Datum: the hip joint's axis; x to the rear, y up along the drive.

- Job: a smooth outer skin on the flat side plate of a hip drive. It hides countersunk screw heads from hands and wiping cloths.
- Fixing points: M3 threads through the 5 mm plate at (38, 38), (46, −30), (112, 84) and (84, −24).
- Plate edges, chamfered 1 mm: rear at x = 107 up to y = 72; bottom from (14, −37) through (52, −39) to (107, −35); front through (31, 50) and (36, 95).
- Keep clear of a round joint head, 26 mm across, at the datum.
- A motor cap, 2.5 mm proud, ends above along (36, 96), (72, 98), (116, 114). A second cap's edge runs from (126.6, 81) to (104, 159).
- Knocks from arms and crutches; disinfectant.
- 200 a year, for left and right hips.

This is a flat skin with no structural load, so it is cut from 2 mm phenolic laminate. That is stiff between four screws, takes wiping and needs no finish. At 2 mm it lies 0.5 mm below the motor cap beside it, so a sleeve does not catch on its edge there. Its front, bottom and rear edges stand 2 mm proud of the plate, and left square they would catch a sleeve. So the whole outline has a 0.5 mm bevel on both faces, as either may lie outward. The inner bevel leaves a groove 0.5 mm high along the plate, which has to be wiped out too.

The outline follows its neighbours. It stops 1 mm inside the plate's rear edge, where the chamfer begins. It leaves about 0.5 mm to most of the motor cap's edge and over 2 mm to the second cap. Round the joint head it stays 21.5 mm from the axis, which leaves 8.5 mm for cleaning.

The four holes are plain, 3.4 mm, for button-head screws. Without countersinks either face can lie outward, so one piece serves both hips.

CAD program (CadQuery, mm):

```python
"""Hip cover."""

import cadquery as cq

CLEAR = {3: 3.4, 4: 4.5, 5: 5.5, 6: 6.6, 8: 9}
HIP_SCREW = 70
COVER = 2
BEVEL = 0.5                               # round both faces, as either may lie outward
BLOCK_X = (-30, 29)
BED_T = 6
BED_X = BLOCK_X[1]
EDGE = BED_X + BED_T + 2                  # the plate's rear edge, from the drive's ball screw at x = 70

HIP_COVER_SCREWS = [(38, 38), (46, -30), (112, 84), (84, -24)]
HIP_SKIRT = [(36, 96), (72, 98), (116, 114)]    # the motor cap's lower edge


def slab(points, t):
    """A plate through corners (x, y, radius), counter-clockwise."""
    plate = cq.Workplane("XY").polyline([(x, y) for x, y, _ in points]).close().extrude(t)
    for x, y, r in points:
        plate = plate.edges(cq.selectors.NearestToPointSelector((x, y, t / 2))).fillet(r)
    return plate


(a, b, c), rear = [(x, y - 0.5) for x, y in HIP_SKIRT], HIP_SCREW + EDGE - 1
t = COVER

result = (
    slab([(24, -4, 25), (42, -22, 12), (40, -37, 2), (rear, -34, 23), (rear, 72, 6), (124, 80, 2),
          (c[0] - 1, c[1] - 0.5, 2), (*b, 80), (a[0] + 1, a[1], 2), (33, 50, 20), (16, 20, 18)], t)
    .faces("<Z or >Z").edges().chamfer(BEVEL)
    .faces(">Z").workplane(origin=(0, 0, 0))
    .pushPoints(HIP_COVER_SCREWS).hole(CLEAR[3])
)
```
